A quick-make, quick-break switch stores energy in a spring and releases it through a toggle, which throws the rotor whatever the hand does.

- Turn on a fixed 15.875 mm axle, from 55° on one side of dead centre to 40° on the other.
- Carry the spring's pivot 60 mm from the axle. Its shank is 7 mm and is riveted over. The spring's rod lies on the upper face.
- Carry an 8 mm coiled spring pin 40 mm from the axle, 110° clockwise from the pivot as seen from above. It stands out on both sides: the hand crank pushes it above, and it drives the rotor's crank below.
- Fit in the 4.96 mm between those two cranks, together with a 0.2 mm shim washer, 16 × 22 mm, on the upper face. The hand crank can lift 0.7 mm.
- Withstand 910 N toward the axle at dead centre, and 26.4 N m at most.
- Survive the opening blow. The pin meets the rotor's crank 15° past dead centre with about 2.5 J: ½ × 22 N/mm × (41² − 38.1²) mm².
- Make 1,500 a year.

Steady load is mild here; the repeated blow on opening decides the steel. The spring's torque puts 26.4 / 0.060 = 440 N across its arm, and where the arm leaves the hub that bends it with 440 × 43 / 317 = 60 MPa. But each opening lands 2.5 J on one 8 mm pin, and a soft hole would widen. The toggle is therefore 42CrMo4, hardened and tempered, then zinc plated.

The shape is flat: a 40 mm hub with two arms, each 20 mm wide, toward the two pins. It is laser cut from 4.76 mm sheet, which with the shim fills the 4.96 mm between the cranks. The running play is the 0.7 mm by which the hand crank can lift.

The axle hole has 0.2 mm of play, so the toggle flies freely. The 7.1 mm hole takes the riveted pivot. The drive pin's hole is drilled to 8 mm before hardening. A coiled spring pin adapts to its hole, so the hole needs no grinding afterwards. At least 6 mm of steel surrounds each pin.

The part in build123d (millimetres):

```python
"""Toggle."""

from math import atan2, degrees
from build123d import *

RIGHT = Vector(1, 0, 0)
UP = Vector(0, 0, 1)
PLATE = 4.76
TOGGLE_OFF = 55
SPRING_WAY = 180
PIN_OFF = 125
SPRING_R = 60
PIN_R = 40
ARM_W = 20
AXLE_D = 15.875
PIN_D = 8
PIVOT_SHANK = 7


def polar(radius, angle):
    return (RIGHT * radius).rotate(Axis.Z, angle)


def heading(way):
    return degrees(atan2(way.Y, way.X))


SPRING_PIN = polar(SPRING_R, SPRING_WAY + TOGGLE_OFF)
DRIVE_PIN = polar(PIN_R, PIN_OFF)


def facing(way, points):
    """Places whose z axis points that way."""
    return [Plane(Vector(point), z_dir=way).location for point in points]


def holes(way, d, points, reach=8):
    """Round holes in the piece being built, to both sides of each point."""
    with Locations(*facing(way, points)):
        Cylinder(d / 2, 2 * reach, mode=Mode.SUBTRACT)


def arm(tip, width=ARM_W, root=Vector()):
    """A round-ended arm in the sketch being drawn."""
    with Locations((root + tip) / 2):
        SlotCenterToCenter((tip - root).length, width, rotation=heading(tip - root))


with BuildPart() as toggle:
    with BuildSketch():
        Circle(ARM_W)
        arm(SPRING_PIN)
        arm(DRIVE_PIN)
    extrude(amount=PLATE)
    holes(UP, AXLE_D + 0.2, [(0, 0, 0)])
    holes(UP, PIVOT_SHANK + 0.1, [SPRING_PIN])
    holes(UP, PIN_D, [DRIVE_PIN])

result = toggle.part
```
